- What it does: closes the lower inner side of a toy robot's right leg pod and holds one end of each roller pin.
- Measure from the pod's seam plane (inboard positive), y to the rear, z from the floor.
- Rollers: 10 mm across, 2.5 mm wide, centred on the seam, on 1.5 × 8 mm steel pins at (y, z) = (-37.2, 5) and (28.8, 6.5).
- Outer base: 2.2 mm dowels at (-35.9, 21.5) and (23, 19.3); screw bosses at (-37, 12.5) and (28.5, 15.5); a lip 0.6 mm high along the seam.
- Cover lugs 1.4 mm thick lie between the two bases at those four points.
- Gear case: bulges through the sole, 8.9 mm in radius about (6, 12), to 8.2 mm inboard.
- The torso's flank stands 12.4 mm inboard.
- Load: a 67 N sideways pull at the toe. Floors with hair.
- 100,000 needed yearly.

An inward pull at the toe tries to take this shell off the pod, and the front screw lies close by, so I let that screw carry nearly all of the 67 N. Its head, 3.8 mm across, rests on a 1.5 mm floor: 67 / (π × 3.8 × 1.5) = 3.7 MPa. ABS is ample. The shell is injection moulded, 1.6 mm thick.

Wells and dowel bosses start 1.4 mm from the seam, so that they clamp the cover's lugs. The dowel holes are 2.35 mm, with a lead-in, because the dowels enter blind as the pod closes. A rebate takes the outer base's lip.

Each roller pin sits in a blind 1.6 mm hole in a 3.5 mm boss; the opposite shell keeps it in. Hair can wind onto the pins in the 0.15 mm beside each roller, and this shell can't come off to clear it while the pod is on the torso, which leaves 1 mm where the dowels need 2.5 mm. So the sole is notched from below up to the middle of each pin, from the roller's recess to 2.4 mm inboard, which gives a blade 1.15 mm beside the roller. The notches are 4 mm long, wider than the boss: 3 mm would leave slivers of it, about 0.3 mm thick, beside the heel's pin. The upper half of the boss stays and takes the floor's push, and the last 1.6 mm of the pin is held all round. I ask the outer base's designer for the same notches, 4 mm long and from the recess to 2.4 mm outboard; without them, hair on that side of the rollers stays out of reach. The sole is cut away round the gear case with about 0.4 mm of clearance, and 0.2 mm at the case's inboard end, which lets the drive sit low. Two rounded lobes under the inner edge are styling; they end 2.6 mm above the floor.

The model, in build123d:

```python
"""Right base inner."""

import math
from functools import cache
from itertools import accumulate
from build123d import *

OUTER, INNER = 1, -1  # halves that part at x = 0, drawn for the robot's left side
POD_WALL = 1.6
DRAFT, RIB_DRAFT = 1.0, 0.6
SHUT_LEAN = 3  # of the sides of a notch or window, where the mould's core shuts on its cavity
PLAY = 0.2
PILOT_D = 1.6
CLEAR_D = 2.3
BOSS_D, WELL_D, WELL_BORE, WELL_FLOOR = 4.2, 6.8, 4.4, 1.5
POD_X = 30
POD_OUTLINE = [(-38, 3.8, 0), (-42.3, 8.5, 0), (-43.7, 15, 0), (-41.5, 23.4, 0.5), (-38, 29.3, 0.9), (-32.9, 34.8, 0.9),
               (-23, 42.5, 0.3), (-9.8, 46, 0), (5.2, 42.7, 0), (17.7, 34.8, 0), (27.4, 26.8, 0.3), (32.6, 20.3, 0.3),
               (35.4, 13, 0), (34.6, 7.2, 0), (29.5, 4, 0), (23, 3.5, 0), (12, 3.5, 0), (-6, 3.5, 0), (-22, 3.5, 0), (-31, 3.5, 0)]
POD_SEAM_ROW = (0, -43.3, 35.5, 3.5, 47.3)
POD_ROWS = {OUTER: [(5, -43.1, 35.35, 3.65, 45.9), (9.6, -41.4, 34.7, 3.9, 42), (12.8, -39.1, 33.4, 4, 34.9), (14.7, -34.6, 28.7, 4.4, 28.7),
                    (15.3, -24.1, 15.1, 5.9, 22.7), (16.1, -14, 0, 12.5, 18.5)],
            INNER: [(5, -43.1, 35.35, 3.65, 46.6), (8.1, -42.2, 34.8, 4.2, 45.6), (10.1, -41.4, 34, 5, 43.6), (10.8, -39.5, 32, 7, 40.4), (11.2, -35, 28, 11, 35.5)]}
BASE_INSET = -0.2
COVER_INSET = 0.25
POD_BORDER = [(-48, 31.3), (-37, 31.3), (-31.5, 30.7), (-26.5, 28.6), (-22, 25.4), (-17, 21.3), (-11, 18.4), (-2, 16.7),
              (7, 17.7), (14, 20.1), (21, 23.3), (28, 24.6), (42, 24.8)]  # where the cover meets the base
SOLE_LOBES, SOLE_LOBE_Z, SOLE_LOBE_L = [(-28, 8), (-22.6, 5)], 2.6, 8.4  # under the inner edge: y, diameter
BASE_SCREWS = [(-37, 12.5), (28.5, 15.5)]
POD_LIP_LAND, POD_LIP_H, COVER_LIP_Y = 0.85, 0.6, (-27, 19)
LUG_T = 1.4
POD_DOWELS, POD_DOWEL_D, POD_DOWEL_HOLE, POD_DOWEL_GRIP = [(-35.9, 21.5), (23, 19.3)], 2.2, 2.35, 2.5
ARCH_RIB = (-9, 21, 4, 7.2)  # stiffens the outer base beside the wheel's opening: two y, two z
ROLLER_D, ROLLER_W, PIN_D, ROLLER_PIN_L = 10, 2.5, 1.5, 8
TOE_AT = (-37.2, 5)
HEEL_AT = (28.8, 6.5)  # 1.5 clear of the floor: the drive wheels keep their load with the toes on a mat of 2.8
HAIR_NOTCH_L, HAIR_NOTCH_X = 4, 2.4  # lets a blade reach each roller pin from below: length, and how far from the seam it ends
WHEEL_AT = (6, 12)
WHEEL_D = 24
WHEEL_X = 5.5
WHEEL_W = 5
STAGES = [(10, 28, 0.5, 0.35, 152), (9, 34, 0.4, 0.45, 148), (9, 32, 0.4, 0.45, 156), (8, 26, 0.4, 0.45, 261)]
PIN_BOSS_D = 3.5
CASE_X = -8.2
CASE_WALL = 1.2
CASE_RIM_X = 2.2
CASE_GAP = 0.4
CASE_SLOT_W = 12
CASE_EARS, CASE_FOOT = [(21.5, 11.8), (-28.4, 21.6)], (-28, 10)  # two screwed seats and a plain one
EAR_RECESS = 1
MOTOR_X = -1
MOTOR_D = 12
MOTOR_L = 12
SHAFTS = list(accumulate(STAGES, lambda at, stage: (
    at[0] + stage[2] * (stage[0] + stage[1]) / 2 * math.cos(math.radians(stage[4])),
    at[1] + stage[2] * (stage[0] + stage[1]) / 2 * math.sin(math.radians(stage[4]))), initial=WHEEL_AT))
MOTOR_AT = SHAFTS[-1]


def slope(degrees):
    return math.tan(math.radians(degrees))


def pin(at, way, d, length, taper=0.0):
    """A round pin, d across where it starts; it widens by taper degrees a side."""
    plane = Plane(origin=at, z_dir=way)
    if not taper:
        return Solid.make_cylinder(d / 2, length, plane)
    return Solid.make_cone(d / 2, d / 2 + length * slope(taper), length, plane)


def widened(corners, by):
    """The corners of a polygon moved out square to its sides."""
    points = [Vector(c) for c in corners]
    turn = math.copysign(1, sum(a.cross(b).Z for a, b in zip(points, points[1:] + points[:1])))
    normals = [(b - a).normalized().cross(Vector(0, 0, turn)) for a, b in zip(points, points[1:] + points[:1])]
    return [p + (m + n) * (by / (1 + m.dot(n))) for p, m, n in zip(points, normals[-1:] + normals, normals)]


def prism(plane, corners, depth, taper=0.0, radius=0.0):
    """A polygon drawn along the plane's normal; it widens by taper degrees a side."""
    wires = []
    for level in (0, depth):
        grow = abs(level) * slope(taper)
        wire = Wire.make_polygon(widened(corners, grow))
        wires.append(plane.offset(level) * (wire.fillet_2d(radius + grow, wire.vertices()) if radius else wire))
    return Solid.make_loft(wires, ruled=True)


def rectangle(u0, u1, v0, v1):
    return [(u0, v0), (u1, v0), (u1, v1), (u0, v1)]


def at_x(x):
    """The plane of (y, z) at x."""
    return Plane.YZ.offset(x)


def turned(profile, axis=Axis.Z):
    """A body of revolution from its (radius, height) corners about z, or (x, radius) corners about x."""
    plane = Plane.XZ if axis == Axis.Z else Plane.XY
    return Solid.revolve(Face(plane * Wire.make_polygon(profile)), 360, axis)


def screw_boss(at, way, length=40):
    return pin(at, way, BOSS_D, length, RIB_DRAFT)


def pilot_hole(at, way, depth):
    """The pilot of a thread-forming screw, with its lead-in."""
    lead = 0.3
    return Plane(origin=at, z_dir=way) * turned([(0, 0), (PILOT_D / 2 + lead, 0), (PILOT_D / 2, lead), (PILOT_D / 2 - depth * slope(RIB_DRAFT), depth), (0, depth)])


def cored_boss(at, way, length=30):
    """A screw boss whose pilot runs down to the wall, so that it leaves no sink mark there."""
    return screw_boss(at, way, length) - pilot_hole(at, way, length + 1)


def pin_seat(at, way, d, depth, lead=0.2):
    """A hole for a pin or shaft, with its lead-in."""
    return Plane(origin=at, z_dir=way) * turned([(0, 0), (d / 2 + lead, 0), (d / 2, lead), (d / 2, depth), (0, depth)])


def dowel(at, way, d, length, lead=0.4):
    """A moulded pin, d across at its root, with a lead-in at its tip."""
    tip = d / 2 - length * slope(RIB_DRAFT)
    return Plane(origin=at, z_dir=way) * turned([(0, 0), (d / 2, 0), (tip, length - lead), (tip - lead, length), (0, length)])


def screw_well(at, way, length=45):
    return pin(at, way, WELL_D, length, RIB_DRAFT)


def well_bore(at, way, length=45):
    """The room for a screw's shank, its head and the driver."""
    mouth = WELL_BORE / 2 + length * slope(RIB_DRAFT)
    return Plane(origin=at, z_dir=way) * turned([(0, -1), (CLEAR_D / 2, -1), (CLEAR_D / 2, WELL_FLOOR), (WELL_BORE / 2, WELL_FLOOR), (mouth, length), (0, length)])


def bezier(rows, t):
    n = len(rows) - 1
    return [sum(math.comb(n, k) * t ** k * (1 - t) ** (n - k) * v for k, v in enumerate(column)) for column in zip(*rows)]


def pod_section(side, inset, base, t=0, row=POD_SEAM_ROW):
    """The outline of one row, inset under the skin; the black base stands a little prouder round the toe and heel."""
    (_, y0, y1, z0, z1), (depth, front, rear, bottom, top) = POD_SEAM_ROW, row
    corners, points = [(y, z) for y, z, _ in POD_OUTLINE], []
    steps = [0, *accumulate(math.dist(a, b) for a, b in zip(corners, corners[1:] + corners[:1]))]
    for y, z in corners:
        u, v = (2 * y - y0 - y1) / (y1 - y0), (2 * z - z0 - z1) / (z1 - z0)
        rounder = 1 + t ** 2.5 * (side == OUTER) * (1 / math.hypot(u, v) - 1)
        points.append(Vector(side * depth * (1 - inset / POD_ROWS[side][-1][0]), (front + rear + u * rounder * (rear - front)) / 2, (bottom + top + v * rounder * (top - bottom)) / 2))
    outward = [(b - a).normalized().cross(Vector(-1, 0, 0)) for a, b in zip(points[-1:] + points, points[1:] + points[:1])]
    moved = [p + n * ((base * proud - inset) * (1 - t ** 3)) for p, n, (_, _, proud) in zip(points, outward, POD_OUTLINE)]
    return Wire([Edge.make_spline(moved, periodic=True, parameters=steps)])


@cache
def pod_hull(side, inset, base=False):
    """A half pod as a solid body, inset under its skin."""
    sections = [pod_section(side, inset, base), *(pod_section(side, inset, base, k / 9, bezier(POD_ROWS[side], k / 9)) for k in range(10))]
    with BuildPart() as hull:
        add([Solid.make_loft(sections[:2], ruled=True), Solid.make_loft(sections[1:])])
    return hull.part


def pod_lip(side, base):
    """Along the seam: the lip of an outer half, or the rebate for it in an inner half."""
    skin, play = BASE_INSET if base else COVER_INSET, 0.1 * (side == INNER)
    outside, inside = (Face(pod_section(OUTER, skin + inset, base)) for inset in (POD_LIP_LAND - play, POD_WALL - 0.08 + 3 * play))
    with BuildPart() as lip:
        extrude(outside - inside, amount=POD_LIP_H + play, dir=(-1, 0, 0))
        if not base:
            add(prism(at_x(1), rectangle(COVER_LIP_Y[0] - 3 * play, COVER_LIP_Y[1] + 3 * play, 20, 50), -3), mode=Mode.INTERSECT)
    return lip.part


def above_border(side, lift):
    """All that lies higher than the border between base and cover; it rises a little outward, for draft."""
    with BuildPart() as above:
        with BuildSketch(at_x(-side)):
            with BuildLine():
                edge = [(y, z + lift) for y, z in POD_BORDER]
                Spline(edge)
                Polyline(edge[-1], (edge[-1][0], 55), (edge[0][0], 55), edge[0])
            make_face()
        extrude(amount=POD_X, dir=(side, 0, slope(RIB_DRAFT)))
    return above.part


def pod_openings(side):
    """Where the rollers, the wheel and the gear case stand out of the base."""
    way = (side, 0, 0)
    rollers = [pin((-side, *at), way, ROLLER_D + 0.74, ROLLER_W / 2 + 1.15, -DRAFT) for at in (TOE_AT, HEEL_AT)]
    # Behind each recess a notch runs up to the middle of the pin, for clearing hair
    face = side * ROLLER_W / 2
    rollers += [prism(at_x(face), rectangle(y - HAIR_NOTCH_L / 2, y + HAIR_NOTCH_L / 2, 0, z), side * HAIR_NOTCH_X - face, -SHUT_LEAN) for y, z in (TOE_AT, HEEL_AT)]
    if side == OUTER:
        return [*rollers, Pos(-1, *WHEEL_AT) * bead(side, WHEEL_D / 2 + 1.2, WHEEL_X + WHEEL_W + 1.7, 1.4, SHUT_LEAN)]
    square_edges = prism(at_x(0), rectangle(WHEEL_AT[0] - CASE_SLOT_W / 2, WHEEL_AT[0] + CASE_SLOT_W / 2, 0, WHEEL_AT[1]), CASE_X - 0.2, -SHUT_LEAN)
    return [*rollers, pin((0, *WHEEL_AT), way, 2 * (chamber_radii()[0] + CASE_WALL + 0.4), 0.2 - CASE_X, -DRAFT), square_edges]


def dowel_hole(at, way, depth):
    """A drafted hole for a dowel of the pod, with its lead-in."""
    r, lead = POD_DOWEL_HOLE / 2, 0.3
    return Plane(origin=at, z_dir=way) * turned([(0, 0), (r + lead, 0), (r, lead), (r - depth * slope(RIB_DRAFT), depth), (0, depth)])


def pod_base(side):
    way = (side, 0, 0)
    with BuildPart() as room:
        add(pod_hull(side, BASE_INSET + POD_WALL, True))
        add([pin((0, *at), way, PIN_BOSS_D, 20, DRAFT) for at in (TOE_AT, HEEL_AT)], mode=Mode.SUBTRACT)
        if side == OUTER:
            add([cored_boss((LUG_T, *at), way) for at in BASE_SCREWS], mode=Mode.SUBTRACT)
            # Posts of the dowels, three seats of the gear case, and a post behind the motor
            add([pin((LUG_T, *at), way, POD_DOWEL_D + 0.6, 20, RIB_DRAFT) for at in POD_DOWELS], mode=Mode.SUBTRACT)
            add([*(cored_boss((CASE_RIM_X - EAR_RECESS, *at), way) for at in CASE_EARS), cored_boss((CASE_RIM_X, *CASE_FOOT), way)], mode=Mode.SUBTRACT)
            add(pin((MOTOR_X + MOTOR_L + 1.1, *MOTOR_AT), way, 3, 6, DRAFT), mode=Mode.SUBTRACT)
            add(prism(at_x(WHEEL_X + WHEEL_W + 0.7), rectangle(*ARCH_RIB), 6, RIB_DRAFT), mode=Mode.SUBTRACT)
        else:
            add([screw_well((-LUG_T, *at), way, 20) for at in BASE_SCREWS], mode=Mode.SUBTRACT)
            add([screw_boss((-LUG_T, *at), way, 20) - dowel_hole((-LUG_T, *at), way, 21) for at in POD_DOWELS], mode=Mode.SUBTRACT)
    with BuildPart() as base:
        add(pod_hull(side, BASE_INSET, True))
        add(room.part, mode=Mode.SUBTRACT)
        add(pod_lip(side, True), mode=Mode.ADD if side == OUTER else Mode.SUBTRACT)
        if side == INNER:
            add([well_bore((-LUG_T, *at), way) for at in BASE_SCREWS], mode=Mode.SUBTRACT)
        add([pin_seat((side * ROLLER_W / 2, *at), way, PIN_D + PLAY / 2, (ROLLER_PIN_L - ROLLER_W) / 2 + PLAY, 0.35) for at in (TOE_AT, HEEL_AT)], mode=Mode.SUBTRACT)
        add(pod_openings(side), mode=Mode.SUBTRACT)
        add(above_border(side, 0), mode=Mode.SUBTRACT)
        if side == OUTER:
            # Two dowels pass through both covers' lugs into the inner base
            add([dowel((LUG_T, *at), (-1, 0, 0), POD_DOWEL_D, 2 * LUG_T + POD_DOWEL_GRIP) for at in POD_DOWELS])
        else:
            with BuildPart(mode=Mode.PRIVATE) as lobes:
                add([Pos(0, y, SOLE_LOBE_Z + d / 2) * bead(side, d / 2, SOLE_LOBE_L, 1) for y, d in SOLE_LOBES])
                add(pod_hull(side, BASE_INSET + POD_LIP_LAND / 2, True), mode=Mode.SUBTRACT)
            add(lobes.part)
    return base.part


def bead(side, r, length, edge, taper=DRAFT):
    """A round bead that runs out from the seam."""
    with BuildPart() as rib:
        add(pin((0, 0, 0), (side, 0, 0), 2 * r, length, -taper))
        fillet(rib.edges().filter_by(GeomType.CIRCLE).sort_by(Axis.X)[-1 if side == OUTER else 0], edge)
    return rib.part


@cache
def make_left_base_inner():
    return pod_base(INNER)


def tip_radius(teeth, module, shift):
    return module * (teeth / 2 + 1 + shift - 0.15 * (shift > 0))


def chamber_radii():
    """The room in the gear case round each shaft, from the wheel to the motor."""
    return [*(tip_radius(gear, module, -shift) + CASE_GAP for _, gear, module, shift, _ in STAGES), MOTOR_D / 2 + CASE_WALL + 0.3]


piece = make_left_base_inner()

with BuildPart() as other:
    mirror(piece, about=Plane.YZ)

result = other.part
```
